When a cord-driven robot elbow is vented its two 2.5 mm cords go slack; this part keeps them in the pulley's groove and fills the visible middle of the elbow, a ball 48 mm across. The datum is the elbow's axis, z up the upper arm, x along the axis. The pulley is 35 mm across and turns by 135 degrees in a fork slot 23.4 mm wide. The part stays with the upper arm: a cross bar there fills x ±15.5, y ±6, z 24 to 54, and a flat bone at x = 15.5 has a 3.4 mm hole at z = 20.6. Muscle ends 24 mm across, tapering to 12 mm at the tip, slide at y = ±21 down to z = 16.5, and their cords run on to the pulley's hub, of 7.25 mm radius, so that a cord's middle lies at 8.5 mm. Slack cords hardly load the part. But a taut cord slants inward from its muscle to the hub, by 26 degrees when the muscle is at its lowest and pulls with 1,500 N, and so presses the muscle's end sideways against this part with about 740 N. Two a year.

Rings, horns and troughs run into each other here. Printed PA12 gives the whole shape in one piece.

The body is a ring round the pulley, 47 mm outside and 35.6 mm inside. The 0.3 mm gap at the rim is far too small for a 2.5 mm cord. At 22.8 mm wide it clears each side of the fork's slot by 0.3 mm. Windows 4 mm wide, in front and behind, let the cords in to the hub.

Above the ring, two horns straddle the cross bar with 0.15 mm on each side and keep the guard from turning. Troughs of 12.3 mm radius are sunk into ring and horns for the muscles' ends. They leave the horns about 2.5 mm thick at the thinnest place. The 740 N from a muscle's end comes in just under the cross bar, where the guard is solid from trough to trough; higher up, the bar backs the horns. On a patch some 2 mm high and 14 mm wide it makes 26 MPa, against some 45 MPa that PA12 bears. The ends slide under this load, so grease the troughs, and check them for wear after the first weeks of use.

A small lug reaches out to the bone's face. One self-tapping screw through the bone holds it, in a 2.3 mm pilot hole.

The model, in build123d:

```python
"""Elbow guard left. The middle of the elbow's ball. It closes the pulley's groove, with a window for each cord; its horns straddle the tie, and the muscles' ends slide in their troughs."""

import math
from collections import namedtuple
from build123d import *

LEFT = 1
RIGHT = -1
SIDES = {LEFT: "left", RIGHT: "right"}
UPPER_ARM = 245
BALL = (33, 24, 2.5)  # the upper arm ends in a ball round the elbow's axis: half its width, radius, fullness
X, Y, Z = Vector(1, 0, 0), Vector(0, 1, 0), Vector(0, 0, 1)
CUT = Mode.SUBTRACT


def block(x, y, z, mode=Mode.ADD):
    """A box between the given limits; one number stands for plus and minus."""
    x, y, z = (sorted(v) if isinstance(v, tuple) else (-v, v) for v in (x, y, z))
    with Locations((x[0], y[0], z[0])):
        Box(x[1] - x[0], y[1] - y[0], z[1] - z[0], align=Align.MIN, mode=mode)


def rod(d, at, along, length, mode=Mode.ADD):
    with Locations(Plane(at, z_dir=along)):
        Cylinder(d / 2, length, align=(Align.CENTER, Align.CENTER, Align.MIN), mode=mode)


def outline(points):
    """A sketch through corners (u, v), or (u, v, radius)."""
    with BuildSketch() as sketch:
        Polygon(*(p[:2] for p in points), align=None)
        for p in points:
            if len(p) == 3:
                fillet(sketch.vertices().sort_by_distance(p[:2])[0], p[2])
    return sketch.sketch


def prism(sketch, along, limits, mode=Mode.ADD):
    """Extrudes a sketch drawn in (y, z) along X, in (x, z) along Y, or in (x, y) along Z."""
    low, high = sorted(limits) if isinstance(limits, tuple) else (-limits, limits)
    plane = Plane.YZ if along == X else Plane.XZ if along == Y else Plane.XY
    extrude(Pos(along * low) * (plane * sketch), amount=high - low, dir=along, mode=mode)


def turned(profile, axis=Z):
    """Revolves (radius, place along the axis)."""
    across = Y if axis == X else X
    revolve(Plane((0, 0, 0), x_dir=across, z_dir=across.cross(axis)) * outline(profile), Axis((0, 0, 0), axis))


def spoke(radius, angle):
    return radius * math.cos(math.radians(angle)), radius * math.sin(math.radians(angle))


TAPPING = {2.9: (5.5, 2.4, 3.4, 2.3), 4.2: (8, 3.2, 4.5, 3.4)}  # head across and high, clearance hole, pilot hole
Muscle = namedtuple("Muscle", "bore length stretch share stud stud_long cap cap_long thin thick pull grams take_up")
MUSCLES = {"Trunk muscle": Muscle(20, 322, 0.04, 0.25, 10, 18, 24, 20, 20, 40, 1500, 225, 4), "Elbow muscle": Muscle(20, 140, 0.035, 0.25, 10, 16, 24, 20, 20, 40, 1500, 195, 2.5),
           "Turn muscle": Muscle(10, 300, 0.03, 0.25, 8, 16, 14, 22, 11, 22, 630, 91, 4), "Twist muscle": Muscle(10, 100, 0.03, 0.25, 8, 10.5, 14, 14, 11, 22, 630, 65, 2),
           "Wrist muscle": Muscle(5, 147, 0.01, 0.2, 6, 6, 8, 12, 6, 12, 140, 14, 0), "Hand muscle": Muscle(5, 73, 0.01, 0.2, 6, 6, 8, 12, 6, 12, 140, 12, 0)}
ELBOW_AT = (0, 21)
KEEPER_GAP = 0.3  # between a pulley's rim and the guard or skirt that keeps a slack cord in its groove
CHEEK = (15.5, 21)


def make_turned(profile):
    with BuildPart() as piece:
        turned(profile)
    return piece.part


BONE_HALF = 6
TIE = (-221, -191)
GUARD_SCREW_Z, TROUGH_FOOT, GUARD_HORN = 20.6, 16, 14  # the elbow guard's screw and troughs, above the elbow's axis; half the depth of its horns
ELBOW_SLOT = 11.7
ELBOW_RIM = 17.5

inner, (low, high), end, wide = ELBOW_RIM + KEEPER_GAP, (z + UPPER_ARM for z in TIE), MUSCLES["Elbow muscle"].cap / 2 + 0.3, ELBOW_SLOT - 0.3
trough = make_turned([(0, TROUGH_FOOT), (end / 2, TROUGH_FOOT), (end, TROUGH_FOOT + end / 2), (end, high), (0, high)])
with BuildPart() as guard:
    rod(2 * BALL[1] - 1, (-wide, 0, 0), X, 2 * wide)
    block(wide, GUARD_HORN, (0, high))
    block((0, CHEEK[0]), BONE_HALF, (inner + 0.2, low))
    block(CHEEK[0], BONE_HALF + 0.15, (low, high), CUT)
    rod(2 * inner, (-CHEEK[0], 0, 0), X, 2 * CHEEK[0], CUT)
    for s in SIDES:
        add(Pos(0, s * ELBOW_AT[1], 0) * trough, mode=CUT)
        prism(outline([(0, 0), *((s * y, z) for y, z in (spoke(28, a) for a in (8, 54)))]), X, 2, CUT)
    rod(TAPPING[2.9][3], (CHEEK[0], 0, GUARD_SCREW_Z), -X, 10, CUT)

result = guard.part
```
